- Lets a robot's waist turn slightly more than half a circle each way, then stops it. A dog on the turning part tips this piece from one cheek to the other.
- Datum: the pivot axis, level and pointing outward.
- Pivot: a shoulder screw, 19.95 mm in diameter, with 26.5 mm between the base's face and the screw's head.
- Cheeks: one each side, leaning out 20° from upright, 18.1 mm from the axis. They end 122 mm above it.
- Below the pivot the pocket is 44 mm wide and 26 deep.
- The dog's urethane pads, 36 mm high, lean 20° too, and meet the piece from about 155 mm above the axis upward.
- Turning parts pass overhead at 195 mm.
- Load: a run-in of 330 J, shared with pad and arm, without damage. In a worse one this piece should give before its pivot.
- 400 a year.

A plain bar does this job, so I cut it from tempered 42CrMo4 plate by water jet, and drill and ream only the 20 mm eye. A laser would leave a hard, brittle skin on this steel, which spoils the reamer and can start a crack when the bar bends. Tempered plate needs no heat treatment afterwards.

The cheeks settle the width: 36 mm lies flat against either one with 0.1 mm to spare. At 25 mm thick it turns freely in the 26.5 mm under the screw's head. It rises 190 mm above the pivot, which covers most of the pad and still passes under the turning parts. The foot is rounded at R17 and reaches 20 mm down, so it swings clear of the pocket's floor.

The bar bends over the cheek's upper edge, about 37 mm below the middle of the push. Its section modulus is 25 × 36² / 6 = 5,400 mm³. At an assumed yield of 700 MPa it gives way near 100 kN. The pivot then sees about 28 kN, or some 90 MPa of shear and 480 of bending, so the lever goes first. The 330 J run-in is still to be tested.

CAD program (CadQuery, mm):

```python
"""Stop lever, drawn lying flat: z runs outward along the pivot's axis from the lever's inner face, and y is up."""

import cadquery as cq

LEVER_WIDE = 36
LEVER_TOP = 190
LEVER_BOTTOM = -20
LEVER_THICK = 25
LEVER_EYE = 20  # reamed

lever = (
    cq.Workplane("XY")
    .center(0, (LEVER_TOP + LEVER_BOTTOM) / 2)
    .rect(LEVER_WIDE, LEVER_TOP - LEVER_BOTTOM)
    .extrude(LEVER_THICK)
    .edges("|Z and >Y")
    .fillet(5)
    .edges("|Z and <Y")
    .fillet(17)
    .faces(">Z")
    .workplane(origin=(0, 0, LEVER_THICK))
    .hole(LEVER_EYE)
)

result = lever
```
